The furnace's electrics need a floor, front and back between side walls 527 mm apart. Datum: underside, furnace axis, front −y; mm.

- Casters: x ±223, y −158 and 225, each four M6 on 58 square, into 73 square tapped plates inside.
- Deck at z 177: M4 press nuts at x ±120, y ±236. The sides' top flanges reach in to x ±225, from y −268.6 to 260.5.
- Panel window 468 × 113, R10, leaning back 12°, centre y −287, z 107.6.
- Back, y 265: opening 180 × 120 at x 115, z 89, M4 press nuts on 202 × 110. Mains box at x −130, z 89, M4 press nuts on 130 × 120; cable hole 32 at x −28, z 147; two 10 mm holes at x −206 and −40, z 89.
- Floor M4: x 60 and 146, y 134 and 170 (heat sinks; air gaps 9.5 wide at ±8.75, ±20.75, ±32.75 from each, y 124 to 172); x −121, y −80 and 140.
- Earth studs: M6 (−20, 170); M4 (−70, 150), (70, −100).

Yearly: 60.

Front, floor and back want to be one piece, so that no seam crosses the visible front. I cut it from 1.5 mm DC01 by laser and bend it; at 60 a year a press tool would not pay.

The floor turns up square at both ends. The front rises 33 mm, then leans back 12° through a soft bend of 60 mm radius. Both top edges turn inward, 44 mm wide in front and 37 mm behind. These flanges stiffen the open box and take the deck's nuts. Their corners are cut away where the side walls' flanges lie. I cut them out after bending: they leave a lip of only about 4 mm along the bend, and a die for 1.5 mm sheet needs at least 6 mm to bear on.

The window leaves 14.5 mm of sheet above it on the slope and about 20 mm below. Twelve slots, 46 × 7 mm, let room air up between the heat sinks' fins. The caster holes are 6.6 mm clearance only, because the tapped plates inside hold the threads and spread the load over the thin floor.

CAD program (build123d, mm):

```python
"""Base tub. Sloping front, floor and back in one sheet."""

from math import cos, radians, sin, tan
from build123d import *

HALF = 265  # half the width over the side walls, and the y of the back's outer face
FLOOR_Z = 100
NOSE_Z = 133
BASE_TOP = 277
NOSE_Y, NOSE_R, SLOPE = -303, 60, 12
LEDGE_Y = NOSE_Y + (BASE_TOP - NOSE_Z) * tan(radians(SLOPE))
BASE_T = 1.5
SEAM = 0.2  # between sheet edges that are welded
SIDE_FLANGE_X, END_FLANGE_Y = 225, 228  # inner edges of the base's top flanges
CLEAR = {3: 3.4, 4: 4.5, 5: 5.5, 6: 6.6}
CLINCH_HOLE = {3: 4.2, 4: 5.4, 6: 8.7}
GRIP_Y = 30
WINDOW_W, WINDOW_H, WINDOW_R, WINDOW_DOWN = 468, 113, 10, 71
BOSS_D = 10
CASTER_X = 223
CASTER_YS = (-158, 225)
CASTER_HOLES = 58
DECK_SCREWS = (240, 472)
GROMMET_HOLE = 24
PLATE_X = -135
PLATE_SCREWS = 220
PLATE_NUT_DEEP = 14
SINK_XS = (60, 146)
SINK_Y = 180
SINK_W = 80
SINK_D = 56
SINK_BACK = 8
SINK_FIN = 2.5
SINK_FINS = 3
SINK_SCREW_YS = (-10, -46)
SINK_PITCH, SINK_VENT = (SINK_W - SINK_BACK) / 2 / SINK_FINS, (46, 7)
EARTH_AT, BASE_BONDS = (-20, 170), [(-70, 150), (70, -100)]
HATCH_X = 115
REAR_Z = 189
HATCH_OPENING = (180, 120)
HATCH_SCREWS = (202, 110)
INLET_X0 = -130
INLET_SCREWS = (130, 120)
INLET_RAIL_SCREWS = 166
INLET_RAIL_X = 7
INLET_GROMMET = (102, -58)
CUT = Mode.SUBTRACT
X = Vector(1, 0, 0)
Z = Vector(0, 0, 1)
FRONT = Plane((0, LEDGE_Y - WINDOW_DOWN * sin(radians(SLOPE)), BASE_TOP - WINDOW_DOWN * cos(radians(SLOPE))),
              x_dir=X, z_dir=(0, -cos(radians(SLOPE)), sin(radians(SLOPE))))


def corners(size, at=(0, 0)):
    """The four places of a rectangular hole pattern."""
    return [(at[0] + i * size[0] / 2, at[1] + j * size[1] / 2) for i in (-1, 1) for j in (-1, 1)]


def sheet_section(plane, points, t, r, blends=()):
    """Section of a bent sheet: the metal lies left of the line through the points; r is the inside radius, but for the blends (point, radius)."""
    line = [Vector(p) for p in points]
    ways = [(b - a).normalized() for a, b in zip(line, line[1:])]
    pairs = list(zip([ways[0], *ways], [*ways, ways[-1]]))
    other = [p + Z.cross(a + b) * (t / (1 + a.dot(b))) for p, (a, b) in zip(line, pairs)]
    with BuildSketch(plane) as section:
        Polygon(*line, *reversed(other), align=None)
        for point, p, q, (a, b) in list(zip(points, line, other, pairs))[1:-1]:
            inner, outer = (q, p) if a.cross(b).Z > 0 else (p, q)
            radius = dict(blends).get(point, r)
            fillet(section.vertices().sort_by_distance(inner)[0], radius)
            fillet(section.vertices().sort_by_distance(outer)[0], radius + t)
    return section.sketch


def holes(plane, places, d, depth):
    """Holes that reach depth to both sides of the plane."""
    with BuildSketch(plane) as pattern:
        with Locations(*places):
            Circle(d / 2)
    extrude(pattern.sketch, depth, both=True, mode=CUT)


def block(xs, ys, zs, mode=Mode.ADD):
    """A box between limits; one number stands for a width about the middle."""
    spans = [sorted(s) if isinstance(s, tuple) else (-s / 2, s / 2) for s in (xs, ys, zs)]
    with Locations(tuple((a + b) / 2 for a, b in spans)):
        Box(*(b - a for a, b in spans), mode=mode)


BASE_H = BASE_TOP - FLOOR_Z
BASE_OUTLINE = [(LEDGE_Y, BASE_H), (NOSE_Y, NOSE_Z - FLOOR_Z), (NOSE_Y, 0), (HALF, 0), (HALF, BASE_H)]
CASTERS = [(side * CASTER_X, y) for side in (1, -1) for y in CASTER_YS]
INLET_RAIL_PLACES = [(INLET_RAIL_X + k * INLET_RAIL_SCREWS / 2, 0) for k in (-1, 1)]
SIDE_FLANGE_YS = (LEDGE_Y + 2.5 * BASE_T, HALF - 3 * BASE_T)
PLATE_PLACES = [(PLATE_X + PLATE_NUT_DEEP, GRIP_Y + k * PLATE_SCREWS / 2) for k in (-1, 1)]
SINK_PLACES = [(x, SINK_Y + y) for x in SINK_XS for y in SINK_SCREW_YS]
FLUE_XS = [side * ((SINK_W - SINK_FIN) / 2 - (k + 0.5) * SINK_PITCH) for side in (-1, 1) for k in range(SINK_FINS)]

back, rear_z = Plane.XZ.offset(-HALF), REAR_Z - FLOOR_Z
with BuildPart() as tub:
    section = [(-END_FLANGE_Y, BASE_H), *BASE_OUTLINE, (END_FLANGE_Y, BASE_H)]
    extrude(sheet_section(Plane.YZ, section, BASE_T, BASE_T, [(BASE_OUTLINE[1], NOSE_R)]), HALF - BASE_T, both=True)
    for side in (-1, 1):  # room for the sides' flanges
        block((side * (SIDE_FLANGE_X - SEAM), side * HALF), (SIDE_FLANGE_YS[0] - SEAM, SIDE_FLANGE_YS[1] + SEAM), (BASE_H - BASE_T, BASE_H), CUT)
    with BuildSketch(Plane(FRONT.origin - Z * FLOOR_Z, x_dir=X, z_dir=FRONT.z_dir)):
        RectangleRounded(WINDOW_W, WINDOW_H, WINDOW_R)
    extrude(amount=2 * BASE_T, both=True, mode=CUT)
    with BuildSketch():  # room air enters between the heat sinks' fins
        with Locations(*[(x + flue, SINK_Y - (SINK_BACK + SINK_D) / 2) for x in SINK_XS for flue in FLUE_XS]):
            SlotOverall(*SINK_VENT, rotation=90)
    extrude(amount=BASE_T, mode=CUT)
    holes(Plane.XY, [p for at in CASTERS for p in corners((CASTER_HOLES, CASTER_HOLES), at)], CLEAR[6], BASE_T)
    holes(Plane.XY, PLATE_PLACES + SINK_PLACES, CLEAR[4], BASE_T)
    holes(Plane.XY, [EARTH_AT], 6, BASE_T)
    holes(Plane.XY, BASE_BONDS, 4, BASE_T)
    holes(Plane.XY.offset(BASE_H), corners(DECK_SCREWS), CLINCH_HOLE[4], BASE_T)
    with BuildSketch(back):  # service opening
        with Locations((HATCH_X, rear_z)):
            RectangleRounded(*HATCH_OPENING, 6)
    extrude(amount=BASE_T, mode=CUT)
    holes(back, corners(HATCH_SCREWS, (HATCH_X, rear_z)) + corners(INLET_SCREWS, (INLET_X0, rear_z)), CLINCH_HOLE[4], BASE_T)
    holes(back, [(INLET_X0 + INLET_GROMMET[0], rear_z - INLET_GROMMET[1])], GROMMET_HOLE + 8, BASE_T)
    holes(back, [(INLET_X0 + x, rear_z) for x, _ in INLET_RAIL_PLACES], BOSS_D, BASE_T)  # room for the inlet box's nuts

result = tub.part
```
